The robot arm's first joint stands bare on its foot: a cast tower with a bolted flange. It needs a smooth cover that can be taken off with the arm in place. One piece covers half the circumference, and a second of the same closes the rest, so we need 100 a year. Moulds must be cheap.

Heights are from the foot's sole, radii from the joint's axis. The foot's flat top is at 84 mm, about 95 mm in radius. The tower has a radius of 73 mm up to 139 mm, then comes the flange with 72.5 mm up to 155 mm. From 156 mm up the arm turns, with a neck of 74.5 mm radius. Its shoulder reaches out over the screws, at 193 mm where it is lowest. M3 threads in the foot's top are at 86 mm radius, at 14°, 90° and 166° from the parting plane.

It carries no load but knocks and wiping. The screws must be reached from above, past the arm.

A thin shell that opens downward, a hundred a year, with a cheap mould: that is vacuum forming. I use ABS, coloured through, so scratches don't show and no paint is needed. The wall is to be 3 mm when formed. Over a full round mould, 70 mm high, the sheet grows from about 270 to 550 cm², so it must start at 6 mm.

The shape flares from about 76 mm radius at the top to 92 mm at the rim. It follows the tower closely, and the slope lets it leave the mould. It ends at 154 mm, 2 mm below the turning neck.

The screws stand at 86 mm radius, under the flare. Three upright grooves, 9 mm wide at the foot and opening upward by 3° a side, let a short driver, under 100 mm long, come straight down to them beneath the shoulder. Each groove's floor is spot-faced to 2.5 mm, so the heads sit on a flat of known thickness. The sheet draws thin down there: a floor that comes out under 2.5 mm gets an ABS pad glued on before it is faced. The half is trimmed 0.3 mm short of the parting plane, so two of them meet without forcing. A 3 mm hole is drilled near each end.

The part in FreeCAD (millimetres):

```python
"""Foot cover. One half of the cone round the swivel drive."""

import math

import FreeCAD as App
import Part
from FreeCAD import Vector

CLEARANCE = {3: 3.4}

SEAM = 1
SWIVEL_Z = 155
CAP_GROOVE = 9
CAP_WALL, CAP_SEAT, SPOT_FACE, CAP_SCREW = 3, 2.5, 7, 3
FOOT_TOP_Z = 84
FOOT_COVER = [(94, 84), (85, 106), (78.5, 132), (75.7, 160)]
FOOT_COVER_SCREWS, FOOT_COVER_CIRCLE, FOOT_COVER_RIM, FOOT_COVER_DRAFT = (14, 90, 166), 172, 92, 3
FOOT_COVER_HOLE_D, FOOT_COVER_HOLE_Y, FOOT_COVER_HOLE_Z = 3, 5.5, 148  # one at each end, by the seam

ORIGIN, UP = Vector(0, 0, 0), Vector(0, 0, 1)


def at_screws(tool):
    """Copies of a tool, made on the +x side, at each of the cover's screws."""
    return [tool.rotated(ORIGIN, UP, a) for a in FOOT_COVER_SCREWS]


def waisted(points, less=0):
    """A round body along z whose outline flows through (radius, z)."""
    line = [Vector(r - less, 0, z) for r, z in points]
    skin = Part.BSplineCurve()
    skin.interpolate(line)
    ends = Part.makePolygon([line[-1], Vector(0, 0, line[-1].z), Vector(0, 0, line[0].z), line[0]])
    return Part.Face(Part.Wire([skin.toShape()] + ends.Edges)).revolve(ORIGIN, UP, 360)


def groove(width, height=95):
    """A drafted groove, round at its inner end and open outwards."""
    low = width / 2
    high = low + height * math.tan(math.radians(FOOT_COVER_DRAFT))
    end = Part.makeCone(low, high, height, ORIGIN, UP, 180).rotated(ORIGIN, UP, 90)
    outline = Part.makePolygon([
        Vector(0, -low, 0), Vector(0, low, 0), Vector(0, high, height), Vector(0, -high, height), Vector(0, -low, 0),
    ])
    sides = Part.Face(outline).extrude(Vector(30, 0, 0))
    return end.fuse(sides).removeSplitter().translated(Vector(FOOT_COVER_CIRCLE / 2, 0, FOOT_TOP_Z - 1))


def grooved(body, inside=False):
    """A formed cover's outer form, or the room in it, with the grooves in which its screws sit."""
    width = CAP_GROOVE + 2 * CAP_WALL * inside
    form = body.cut(at_screws(groove(width)))
    if not inside:
        # the curved edges where the grooves run out through the skin, all well below the top
        rims = [
            e for e in form.Edges
            if not isinstance(e.Curve, (Part.Line, Part.LineSegment))
            and FOOT_TOP_Z + 0.5 < e.BoundBox.ZMax < 150
        ]
        form = form.makeFillet(CAP_WALL - 0.5, rims)
    return form


outside = grooved(waisted(FOOT_COVER))
room = grooved(waisted(FOOT_COVER, CAP_WALL + 0.1), inside=True)

# A sheet drawn over the room, trimmed at a radius, and spot-faced for its screws.
floor = Vector(0, 0, FOOT_TOP_Z)
cover = outside.fuse(Part.makeCylinder(FOOT_COVER_RIM + 1, CAP_WALL, floor)).removeSplitter()
cover = cover.common(Part.makeCylinder(FOOT_COVER_RIM, 100, floor))
cover = cover.cut(room)

screw = Vector(FOOT_COVER_CIRCLE / 2, 0, FOOT_TOP_Z)
cover = cover.cut(at_screws(Part.makeCylinder(CLEARANCE[CAP_SCREW] / 2, CAP_WALL, screw)))
cover = cover.cut(at_screws(Part.makeCylinder(SPOT_FACE / 2, CAP_WALL - CAP_SEAT, screw + Vector(0, 0, CAP_SEAT))))

# one half, up to the seam below the swivel
half = Part.makeBox(200, 100, SWIVEL_Z - SEAM - 80, Vector(-100, 0.3, 80))
cover = cover.common(half)

cover = cover.cut([
    Part.makeCylinder(FOOT_COVER_HOLE_D / 2, 10, Vector(s * 80, FOOT_COVER_HOLE_Y, FOOT_COVER_HOLE_Z), Vector(-s, 0, 0))
    for s in (-1, 1)
])

result = cover.removeSplitter()
Part.show(result)
```
